We need the two lengthwise members of a wheeled base, 80 a year. Measure x forward from the column's axis and z from the floor. Each lies under a 5 mm steel plate whose underside is at z = 120, centred 125 mm from the machine's middle. It joins two cross bars, whose facing sides are at x = -378 and x = 480.

A tilting cradle has ears that must stop against the member's flat underside at z = 80. Bulkheads reach out to 96 mm from the middle, so stay clear of them. Reckon with 1.3 kN at mid-span. On the left one, a bar from the tilt drive joins the outer side at x = -122.5, between z = 100 and 120, and twists it with up to 290 N m. The frame is welded and then oven-coated.

Plate and stop leave exactly 40 mm of height, and the load is bending plus twist, so a closed section is the natural choice. I take 40 × 40 × 3 box in S235, which welds readily to the plate and bars.

Treated as a simple beam, it sees 1.3 kN × 858 mm / 4 = 279 N m, or about 59 MPa over 4.7 cm³. The twist gives 290 N m / (2 × 37² × 3 mm³) = 35 MPa of shear. An open channel of the same wall would be far softer in twist. At 40 mm wide, its inner side stays 9 mm clear of the bulkheads.

The piece is a square saw cut at 858 mm, the same for left and right. Welding closes both ends, so a 4.5 mm hole in the lower wall vents the inside when the frame is heated. It faces down, where it also drains.

The model, in build123d:

```python
"""Frame rail. x is 0 on the column's axis; y and z are 0 in the middle of the section, 125 from the machine's middle and 100 over the floor."""

import math
from build123d import *

RAIL = 40
RAIL_WALL = 3
BAR_WIDE = 60
ROCKER_GAP = 2
FRONT_AXLE = 510
REAR_AXLE = -470
ADD = Mode.ADD
CUT = Mode.SUBTRACT
ORIGIN = [(0, 0)]


def across(axis, at):
    """The sketch plane square to an axis. Its two coordinates are y, z for X; x, z for Y; x, y for Z."""
    return {"X": Plane.YZ.offset(at), "Y": Plane.XZ.offset(-at), "Z": Plane.XY.offset(at)}[axis]


def both(size, middle=0):
    return middle - size, middle + size


def oblong(u0, u1, v0, v1, radius=0):
    return [(u0, v0, radius), (u1, v0, radius), (u1, v1, radius), (u0, v1, radius)]


def outline(corners, inset=0):
    """A sketch through corners (u, v) or (u, v, radius), moved inward by inset."""
    points = [Vector(*c[:2]) for c in corners]
    ways = [(b - a).normalized() for a, b in zip(points, points[1:] + points[:1])]
    hand = math.copysign(1, sum(a.cross(b).Z for a, b in zip(points, points[1:] + points[:1])))
    stations = []
    for k, point in enumerate(points):
        into, out = ways[k - 1], ways[k]
        bend = math.atan2(into.cross(out).Z, into.dot(out))
        point = point + Vector(0, 0, hand).cross(into + out) * inset / (1 + into.dot(out))
        radius = corners[k][2] if len(corners[k]) > 2 else 0
        if radius:
            radius = max(radius - inset * hand * math.copysign(1, bend), 0.5)
            leg = radius * abs(math.tan(bend / 2))
            crown = point + (out - into).normalized() * radius * (1 / math.cos(bend / 2) - 1)
            stations.append((point - into * leg, crown, point + out * leg))
        else:
            stations.append((point,))
    with BuildSketch() as sketch:
        with BuildLine():
            for here, ahead in zip(stations, stations[1:] + stations[:1]):
                if len(here) == 3:
                    ThreePointArc(*here)
                if (ahead[0] - here[-1]).length > 1e-4:
                    Line(here[-1], ahead[0])
        make_face()
    return sketch.face()


def pad(axis, start, end, corners, mode=ADD, inset=0):
    """Extrudes an outline along an axis."""
    face = corners if isinstance(corners, Face) else outline(corners, inset)
    extrude(across(axis, start) * face, amount=end - start, dir=getattr(Axis, axis).direction, mode=mode)


def rod(axis, start, end, diameter, spots=ORIGIN, mode=ADD):
    with Locations(across(axis, (start + end) / 2)), Locations(*[tuple(s) for s in spots]):
        Cylinder(diameter / 2, abs(end - start), mode=mode)


def hole(axis, start, end, diameter, spots=ORIGIN):
    rod(axis, start, end, diameter, spots, CUT)


REAR_BAR_X = REAR_AXLE + BAR_WIDE + ROCKER_GAP

start, end = REAR_BAR_X + BAR_WIDE / 2, FRONT_AXLE - BAR_WIDE / 2
with BuildPart() as rail:
    pad("X", start, end, oblong(*both(RAIL / 2), *both(RAIL / 2), 2 * RAIL_WALL))
    pad("X", start, end, oblong(*both(RAIL / 2), *both(RAIL / 2), 2 * RAIL_WALL), CUT, RAIL_WALL)
    hole("Z", -RAIL / 2, 0, 4.5)  # vent

result = rail.part
```
